On a model buggy, each front suspension arm ends in a fork that carries the steering block. This part is the hinge between them. Distances run rearward from the fork's front face.

- Front ear: 0 to 2.8 mm, hole 3.1 mm
- Steering block: 3.0 to 8.6 mm, tapped M2 right through, with a 2.2 x 0.4 mm counterbore at its front
- Rear ear: 8.8 to 11.6 mm, hole 1.6 mm
- The block swings about 20° in the fork, and the ears must stay free to turn
- A hard landing puts about 85 N across the hinge, centred 9.3 mm back
- Goes in and comes out from the front with a hand tool, and must not work loose
- Grit and wet grass
- 60,000 a year

The block is the only threaded neighbour, so the pin screws into it and turns with it, and the ears turn on plain journals at both ends.

In front, a 2.95 mm shoulder, 3.2 mm long, seats on the block. That leaves 0.2 mm between head and ear, so tightening can't pinch the fork. The M2 thread stops 0.4 mm short of the shoulder, inside the counterbore. Behind it a 1.5 mm tip, thin enough to pass the tapped hole, reaches the far face of the rear ear.

The load sits near that tip, which takes about 85 x 7.9 / 8.8 = 76 N. At 1.6 mm from the block it bends with 76 x 1.6 / 0.33 = 370 MPa, so the pin is boron bolt steel hardened to 30 HRC.

It is cold headed with a 1.5 mm hexagon socket, thread rolled and zinc plated. A nylon patch on the thread keeps it from backing out.

The model, in CadQuery:

```python
"""Outer hinge pin.

z = 0 is the underside of the head, 0.2 mm ahead of the fork's front face; the pin runs rearward along -z.
F_FORK and CASTER_X count rearward from another zero, which puts the fork's front face at -11.5.
"""

from math import cos, pi
import cadquery as cq

PLAY = 0.2
SNUG = 0.15
KEY = 1.5
F_FORK = (-8.7, -2.7)
EAR = 2.8
CASTER_X = (F_FORK[0] + PLAY, F_FORK[1] - PLAY)
SHOULDER_HOLE = 3.1
SHOULDER_L = EAR + 2 * PLAY
PIN_TIP_D = 1.5
SHOULDER_D = SHOULDER_HOLE - SNUG

CASTER_W = CASTER_X[1] - CASTER_X[0]


def turned(points):
    """Revolves a half section (r, z) about z."""
    return cq.Workplane("XZ").polyline(points).close().revolve(360, (0, 0), (0, 1))


def hexagon(af, z0, z1, sides=6):
    return (
        cq.Workplane("XY", origin=(0, 0, min(z0, z1)))
        .polygon(sides, af / cos(pi / sides))
        .extrude(abs(z1 - z0))
    )


SCREW_HEAD, HEAD_SOCKET = [(2, 0), (2, 0.4), (1.7, 0.9), (1.1, 1.3), (0, 1.3)], (KEY, 1.3, 0.4)
SHOULDER = [(1, -SHOULDER_L), (SHOULDER_D / 2, -SHOULDER_L), (SHOULDER_D / 2, 0), *SCREW_HEAD]
OUTER_PIN = [
    *[
        (r, -SHOULDER_L - CASTER_W - z)
        for r, z in [(0, EAR + PLAY), (PIN_TIP_D / 2, EAR + PLAY), (PIN_TIP_D / 2, 0), (1, 0)]
    ],
    *SHOULDER,
]

result = turned(OUTER_PIN).cut(hexagon(*HEAD_SOCKET))
```
